A belt conveyor's two side channels must be held parallel and square by ties between them; this is one tie. Heights count from its bolt line.

- The channels' inner faces are 457.2 mm apart. Each has two 11 mm holes for M10 bolts, level with each other and 76.2 mm apart along the conveyor.
- Carrying rollers turn above: their undersides are 36 mm over the bolt line.
- The returning belt runs below, 31 mm under the bolt line.
- The channels carry the goods' weight themselves. The tie keeps the spacing and resists racking when the frame is lifted or knocked.
- It works indoors, in the dry, above a moving belt, so it should not collect dirt.
- 1,200 are needed a year.

Spacing and squareness are the whole task, so I want two bolts at each end and a stiff span between them, at little weight. A shallow tray in 3.04 mm S235 does this, laser-cut and folded.

The end ears stand exactly 457.2 mm apart over their outer faces and set the frame's width. Each is 37 mm deep with its holes 22 mm from the tray's top, which leaves 9.5 mm of metal beyond the hole.

Two side lips, 28 mm deep, stiffen the span. The tray is 120 mm wide, enough for the 76.2 mm bolt spacing.

It hangs open side down, so it cannot fill with dirt. Its top is then 14 mm under the rollers, and its ears end 16 mm above the belt. The flat's corners are cut off by 1.5 mm where ears and lips meet, so that neither bend runs into the other.

CAD program (build123d, mm):

```python
"""Crossbrace. A shallow tray, bolted through its two ears. It hangs open downward, but is drawn upside down: z counts down from its top, and the bolt line is at z = 22."""

from build123d import *

INCH = 25.4
LEFT, RIGHT = 1, -1
SIDES = (RIGHT, LEFT)
GAUGE = 3.04  # 11 gauge
BEND = 2 * GAUGE  # outside radius
RELIEF = 1.5  # a bend stops this far short of a corner
HOLE_M10 = 11
HALF = 9 * INCH  # half the width between frames
BRACE_BOLTS = 3 * INCH
BRACE_W, BRACE_RISE, BRACE_LIP, BRACE_EAR = 120, 22, 28, 37
ABOUT_X = (0, 90, 0)


def flange(start, end, height, t=GAUGE, past=(0, 0), angle=90):
    """A bend and its leg. The web lies on z = 0 to the left of the edge from start to end; stood upright, the leg rises to height, and it runs past the bend's two ends."""
    start, end = Vector(start), Vector(end)
    along, length = (end - start).normalized(), (end - start).length
    section = Plane(origin=end, x_dir=along.cross(Vector(0, 0, 1)), z_dir=-along)
    knee = Pos(0, 2 * t) * Rot(0, 0, angle - 90)
    with BuildPart() as bent:
        with BuildSketch(section):
            with Locations((0, 2 * t)):
                Circle(2 * t)
                Circle(t, mode=Mode.SUBTRACT)
            Rectangle(2 * t, 2 * t, align=Align.MIN, mode=Mode.INTERSECT)
            with Locations(knee):
                Rectangle(3 * t, 3 * t, align=Align.MIN, mode=Mode.SUBTRACT)
        extrude(amount=length)
        with BuildSketch(section.offset(-past[1])):
            with Locations(knee * Pos(t, 0)):
                Rectangle(t, height - 2 * t, align=Align.MIN)
        extrude(amount=length + sum(past))
    return bent.part


def panel(x0, x1, y0, y1, corner=0):
    """A rectangle between these edges, its corners cut off where two bends meet."""
    with BuildSketch() as face:
        with Locations((x0, y0)):
            Rectangle(x1 - x0, y1 - y0, align=Align.MIN)
        if corner:
            chamfer(face.vertices(), corner)
    return face.sketch


def pins(d, length, points, rotation=(0, 0, 0)):
    """Cylinders about these points: the holes through flanges."""
    with BuildPart() as rods:
        with Locations(*points):
            Cylinder(d / 2, length, rotation=rotation)
    return rods.part


def square(a, b=None):
    """The four corners of a rectangle about the origin."""
    return [(i * a / 2, j * (b or a) / 2) for i in (-1, 1) for j in (-1, 1)]


x, y = HALF - BEND, BRACE_W / 2 - BEND
with BuildPart() as brace:
    extrude(panel(-x, x, -y, y, RELIEF), amount=GAUGE)
    for s in SIDES:
        add(flange((s * x, s * (RELIEF - y)), (s * x, s * (y - RELIEF)), BRACE_EAR))
        add(flange((s * (x - RELIEF), s * y), (s * (RELIEF - x), s * y), BRACE_LIP))
    add(pins(HOLE_M10, 2 * BEND, [(*p, BRACE_RISE) for p in square(2 * HALF, BRACE_BOLTS)], ABOUT_X), mode=Mode.SUBTRACT)

result = brace.part
```
